Small roller rows in a gripper's guide have to be shut in at each end of the sliding jaw. This plate does it, and it travels with the jaw.

Positions are from the axis of the M2.5 screw in the jaw's end:

- The jaw has a recess 1 mm deep, roofed by a lip 6.6 mm above.
- The channel's floor is 5.6 mm below and its wall 4.6 mm outwards. Neither may be touched.
- The gripper's centre plane is 4.4 mm inwards, with the other jaw's plate beyond it.
- Two roller rows end behind the plate, 4.2 mm outwards and 2.9 mm above and below the axis. Each runs half in the jaw and half in a 90° groove of the wall, 1 mm deep, and neither half may escape.
- The plate must not turn when the screw is tightened.
- Load: a light push from the cages. Dry air, some grease. 8,000 a year.

A flat plate with one hole, 8,000 times a year, is a blanking job. It is stamped from 1 mm stainless 304 strip, which fills the jaw's recess flush and needs no coating.

The body of the plate is 8.2 × 11.7 mm. Its top edge lies 0.05 mm under the lip, so the lip stops it from turning and no second screw is needed. It stays 0.45 mm clear of floor and wall, and 0.35 mm short of the centre plane.

A straight outer edge would cover the jaw's grooves but leave those in the wall open. Two pointed noses, one at each row, reach past the wall's face into its grooves. After the 0.5 mm corner rounding they enter by about 0.24 mm, without touching the flanks. The screw hole is 2.6 mm.

CAD program (build123d, mm):

```python
"""End holder."""

from build123d import *

ROW_MID, ROW_PITCH = 12.6, 5.8  # the two raceways in each wall
END_Y = 4.4
HOLDER_T, HOLDER_IN, HOLDER_OUT = 1, 0.35, 8.55
HOLDER_LOW, HOLDER_HIGH, HOLDER_R, HOLDER_HOLE = 7.45, 19.15, 0.5, 2.6
NOSE = 0.9  # reaches into the wall's raceway


def holder_outline():
    """Anticlockwise about the screw; the noses on the -x side keep the rollers in the wall's raceways."""
    inner, outer = END_Y - HOLDER_IN, END_Y - HOLDER_OUT
    low, high = HOLDER_LOW - ROW_MID, HOLDER_HIGH - ROW_MID
    noses = [p for z in (ROW_PITCH / 2, -ROW_PITCH / 2) for p in ((outer, z + NOSE), (outer - NOSE, z), (outer, z - NOSE))]
    return [(outer, low), (inner, low), (inner, high), (outer, high), *noses]


with BuildPart() as holder:
    with BuildSketch() as blank:
        Polygon(*holder_outline(), align=None)
        fillet(blank.vertices(), HOLDER_R)
        Circle(HOLDER_HOLE / 2, mode=Mode.SUBTRACT)
    extrude(amount=HOLDER_T)

result = holder.part
```
